- A battery pack of 2.9 kg stands loose in a robot's hull. This part, between the pack's handle and the hull's lid, must keep the pack down.
- Datum: the middle of the handle's top, which is flat, 110 long and 24 wide.
- The lid's underside is 6 above the datum. The lid is 3 mm aluminium sheet, screwed down, and comes off with this part on it whenever packs are changed.
- At 3 g the pack pushes up with 85 N.
- The force on the lid should stay near that figure, since the sheet is thin.
- The hull is closed and dry.
- Two packs in each robot: 60 pieces a year.

The pad has to push with at least 85 N across a 6 mm gap without bowing the lid. A metal spring would need a seat and a fastening; a block of microcellular polyurethane foam needs only glue.

I take a grade that presses with 45 kPa when squeezed by a quarter. At 8 thick it closes to 6, which is that quarter. The pad is 108 long and the handle 24 wide, so 2,592 mm² bear, and 0.045 × 2,592 gives 117 N when new, and still 87 N with a quarter of it lost. Closed-cell EPDM of 35 kPa would give only 0.035 × 2,592 = 91 N. Nor would that last: closed-cell foam that stays squeezed loses gas and takes a set, and once 7% of its push is gone it misses the 85 N. Microcellular polyurethane sets far less and suits a dry hull. How much push it loses here isn't known, so the foam must be tested in place. But 117 N is over a third more than the 85 N that the force on the lid should stay near, so that need is missed, and the pads of both packs press on the one lid, with 2 × 117 = 234 N. The test must also show, with both packs in and the lid screwed down, that the lid takes this without bowing, and what push is left after a month's squeeze. If the lid bows, it must be stiffened before this foam goes in. A 6 mm sheet would fill the gap but press with nothing.

The width is 32, so it covers the handle by 4 on each side even if the pack stands slightly off. The length stays 1 mm short of the flat at each end. The corners are rounded by 4. It is cut from sheet and glued to the lid, so it lifts away and leaves the handle free.

The part in FreeCAD (millimetres):

```python
"""Battery pad, drawn unsqueezed. z = 0 is the face toward the handle, 2 below the brief's datum; the face at z = 8 is glued to the lid."""

import FreeCAD as App
import Part
from FreeCAD import Vector

BATTERY_PAD = 8  # microcellular polyurethane foam that presses with 45 kPa when squeezed to 6


def rect_pad(x0, y0, x1, y1, z0, z1, radius):
    """A box with its four upright edges rounded."""
    box = Part.makeBox(x1 - x0, y1 - y0, z1 - z0, Vector(x0, y0, z0))
    upright = [e for e in box.Edges if e.BoundBox.ZLength > (z1 - z0) / 2]
    return box.makeFillet(radius, upright)


result = rect_pad(-54, -16, 54, 16, 0, BATTERY_PAD, 4)
Part.show(result)
```
